This part closes the pin side of a busbar's cover, guides twelve copper teeth and seats in the breakers. Sizes in mm; x from mid-length, y back from the middle conductor, z up from the pin tips.

Teeth at 18 pitch from x -99 are 6.2 x 1.5, at y 4 from z 16 to 19. Below, they narrow to 5 and crank back to y 5.2. Above, some come from y 0 or -4, stepping no lower than z 22.4 before y 1. Conductors lie above z 33.1.

The cover seats at z 32.95. Its skirt's inside is at y -6.45, x ±103.95 (z 20.5), leaning in 0.5°. Walls 1.3 thick hang at y ±2 to z 24.2, or 28.3 midway between teeth; another fills y 4.96 to 6.12.

Breaker pockets: floor z 13.5, 10 wide, 6 deep, y -0.8 to 8.2. Barriers between: 5.5 thick, to z 25.5.

Tips may stray 0.25. Pull-off: 100 N through the cover joint. Copper reaches 100 °C. Yearly need: 50,000.

Each tooth gets its own cup, with a collar below it that stands on the pocket floor. The collars are 9.2 x 7.2 mm and 7 mm high, so they enter the 10 mm pockets with 0.4 mm a side.

Inside a collar, two grooves hold the tooth's edges with 0.1 mm front and back. The narrower, cranked pin passes between them. Above z 17.5 the grooves open into funnels, so twelve teeth find their way in together.

Bridges 1.2 mm thick join the cups above 6.5 mm notches, which clear the barriers. Props on the eleven bridges end 0.15 mm below the conductors and lift them on removal, at 100 / 11 = 9 N a bridge on average. Slots in the props let the cover's walls through.

The part is injection moulded in flame-retardant PC, which bears the 100 °C copper and can be welded ultrasonically to a cover of the same resin. Ridges 0.5 mm wide and 0.3 mm high on the rim and bridges melt to make that joint.

CAD program (build123d, mm):

```python
"""Carrier. Closes the housing: a cup and a collar for each tooth, joined by bridges and a rim that laps its walls."""

from math import radians, tan
from build123d import *

PITCH = 18  # one module, DIN 43880
PHASES = 3
WAYS = 4
PINS = PHASES * WAYS
ROW_L = (PINS - 1) * PITCH
PIN_W = 5
PIN_L = 13.5
COPPER = 1.5  # half-hard strip
CRANK = 1.2
PLAY = 0.15  # across the bar
GUIDE_PLAY = 0.1  # at the two guides that keep a comb upright
SLOT_PLAY = 0.2  # at a tooth's edges
LONG_PLAY = 0.25  # along the bar between the mouldings, where shrinkage adds up
LENGTH = 210
DEPTH = 15
BODY_H = 20
STUB_W = 11.5
STUB_H = 6.5
EDGE_R = 0.8
COLLAR_W = 9.2
COLLAR_D = 7.2
COLLAR_H = 7
COLLAR_R = 0.5
SKIRT = 1.05  # of the housing, over the carrier's front and ends
DRAFT = 0.5  # on all upright faces
SLOPE = tan(radians(DRAFT))
CARRIER_L = LENGTH - 2 * (SKIRT + LONG_PLAY)  # the end collars lie within it
NOTCH_W = PITCH - STUB_W
STUB_Z = PIN_L + COLLAR_H
NOTCH_Z = STUB_Z + STUB_H
HEIGHT = NOTCH_Z + BODY_H
ROOF = 1.8
PHASE_WALL = 1.55  # at its root
ROOF_Z = HEIGHT - ROOF
CUP_WALL = 1.25
BRIDGE = 1.2  # between the cups, and their floors
INSIDE_R = 0.25
FUNNEL_Z = 17.5  # the collars' grooves open out above this
FUNNEL_BACK = 0.7
PROP_W = 1.8
PROP_DRAFT = 2
RIDGE_W = 0.5  # energy director for the ultrasonic weld
RIDGE_H = 0.3
RIDGE_FLANK = 30
LAND = 0.3  # outside the ridge, for its melt
SILL_Z = PIN_L + BRIDGE
FLOOR_Z = STUB_Z + BRIDGE
DECK_Z = NOTCH_Z + BRIDGE
SPINE_H = 12
SPINE_PITCH = 4
TOOTH_W = 6.2  # all that a collar has room for
SHOULDER_Z = 15  # where the pin widens to the tooth
SPINE_TOP = ROOF_Z - GUIDE_PLAY
SPINE_Z = SPINE_TOP - SPINE_H
SEAT_Z = SPINE_Z - PLAY  # the weld, within 6 of a horn on the bridges
ROOM_L = ROW_L + TOOTH_W + 2 * SLOT_PLAY
ROOM_Y = SPINE_PITCH + COPPER / 2 + GUIDE_PLAY + SLOPE * (ROOF_Z - SEAT_Z)
PIN_WAY_Y = SPINE_PITCH + CRANK + COPPER / 2 + PLAY + SLOPE * (SEAT_Z - PIN_L)  # inside the carrier's back
ON_BASE = (Align.CENTER, Align.MIN)


def row(count):
    """Places one module apart, centred on the bar."""
    return GridLocations(PITCH, 0, count, 1)


def plan(z, length, front, back):
    """A level rectangle at height z, centred along the bar, from y = front to y = back."""
    with BuildSketch(Plane.XY.offset(z)) as sketch, Locations((0, front)):
        Rectangle(length, back - front, align=ON_BASE)
    return sketch.sketch


def half_depth(z):
    """The housing's outside at height z."""
    return DEPTH / 2 - SLOPE * (z - STUB_Z)


def notches(width=NOTCH_W, top=NOTCH_Z):
    """The gaps between the stubs, which straddle the breakers' pole barriers."""
    with BuildSketch(Plane.XZ) as gaps:
        with Locations((0, STUB_Z)), row(PINS - 1):
            Trapezoid(width, top - STUB_Z, 90 - DRAFT, align=ON_BASE)
    return gaps.sketch


def between_end_walls(top):
    """The carrier's outline from the front; its ends lean in with the housing's"""
    with BuildSketch(Plane.XZ) as outline, Locations((0, STUB_Z)):
        Trapezoid(CARRIER_L, top - STUB_Z, 90 - DRAFT, align=ON_BASE)
    return outline.sketch


def passage(width, *levels):
    """A drafted hole in a collar, through the levels (z, front, back)."""
    with BuildPart() as hole:
        sections = []
        for z, front, back in levels:
            draft = SLOPE * (z - SHOULDER_Z)
            sections.append(plan(z, width + 2 * (SLOT_PLAY + draft), front - draft, back + draft))
        loft(sections, ruled=True)
    return hole.part


def tooth_rooms():
    """Cups in which the teeth step back, and the ways from them through the collars"""
    front, back = half_depth(STUB_Z) - COLLAR_D + CUP_WALL, PIN_WAY_Y - SLOPE * (SEAT_Z - SHOULDER_Z)
    near, far = SPINE_PITCH - COPPER / 2 - GUIDE_PLAY, SPINE_PITCH + COPPER / 2 + GUIDE_PLAY
    # Two grooves hold each tooth's edges in the row; the narrower, cranked pin passes between them
    way = passage(PIN_W, (PIN_L, near, back), (FUNNEL_Z, front, back), (FLOOR_Z, front, back))
    grooves = passage(TOOTH_W, (SILL_Z, near, far), (FUNNEL_Z, near, far), (FLOOR_Z, front, far + FUNNEL_BACK))
    with BuildPart() as rooms:
        cups_l = ROOM_L + 2 * SLOPE * (SEAT_Z - SHOULDER_Z)
        extrude(plan(SEAT_Z, cups_l, -ROOM_Y, PIN_WAY_Y), amount=FLOOR_Z - SEAT_Z, taper=DRAFT)
        extrude(notches(NOTCH_W + 2 * CUP_WALL, DECK_Z), amount=DEPTH, both=True, mode=Mode.SUBTRACT)
        fillet([edge for edge in rooms.edges() if edge.bounding_box().size.Z > CUP_WALL], INSIDE_R)
        with row(PINS):
            add(way + grooves)
    return rooms.part


front, back = SKIRT + PLAY - half_depth(DECK_Z), half_depth(DECK_Z)
with BuildPart() as carrier:
    for z in (STUB_Z, SEAT_Z):
        extrude(plan(DECK_Z, LENGTH, front, back), amount=z - DECK_Z, taper=DRAFT)
    extrude(Pos(Y=DEPTH) * between_end_walls(SEAT_Z), amount=2 * DEPTH, mode=Mode.INTERSECT)
    extrude(notches(), amount=DEPTH, both=True, mode=Mode.SUBTRACT)
    rim = carrier.faces().sort_by(Axis.Z)[-1]
    stub_edges = (carrier.edges().filter_by_position(Axis.Z, 0, NOTCH_Z - PLAY)
                  .filter_by_position(Axis.X, -ROW_L / 2, ROW_L / 2)
                  .filter_by_position(Axis.Y, 0, DEPTH).filter_by(Axis.X, reverse=True))
    fillet(stub_edges, EDGE_R)

    # Collars, flush with the back
    collar_y = back - SLOPE * (DECK_Z - STUB_Z) - COLLAR_D / 2
    with BuildSketch(Plane.XY.offset(STUB_Z)), Locations((0, collar_y)), row(PINS):
        RectangleRounded(COLLAR_W, COLLAR_D, COLLAR_R)
    extrude(amount=-COLLAR_H, taper=DRAFT)
    add(tooth_rooms(), mode=Mode.SUBTRACT)

    # Props under the spines; the front ones brace the rim, the rear ones locate the housing's back
    with BuildSketch(Plane.XY.offset(DECK_Z)):
        with Locations((0, -ROOM_Y - CUP_WALL / 2)), row(PINS - 1):
            Rectangle(PROP_W, CUP_WALL / 2 + 2 * ROOM_Y - GUIDE_PLAY, align=ON_BASE)
        with GridLocations(0, SPINE_PITCH, 1, PHASES - 1):
            Rectangle(LENGTH, PHASE_WALL + PLAY, mode=Mode.SUBTRACT)
    extrude(amount=SEAT_Z - DECK_Z, taper=PROP_DRAFT)

    # Weld ridges round the rim, and on each bridge under the housing's back, as moulded
    with BuildSketch(Plane.XY.offset(SEAT_Z)):
        offset(rim, -LAND, kind=Kind.INTERSECTION)
        offset(rim, -LAND - RIDGE_W, kind=Kind.INTERSECTION, mode=Mode.SUBTRACT)
    extrude(amount=RIDGE_H, taper=RIDGE_FLANK)
    with BuildSketch(Plane.XY.offset(DECK_Z)), Locations((0, (ROOM_Y + PIN_WAY_Y - PLAY) / 2)), row(PINS - 1):
        Rectangle(NOTCH_W + CUP_WALL, RIDGE_W)
    extrude(amount=RIDGE_H, taper=RIDGE_FLANK)

result = carrier.part
```
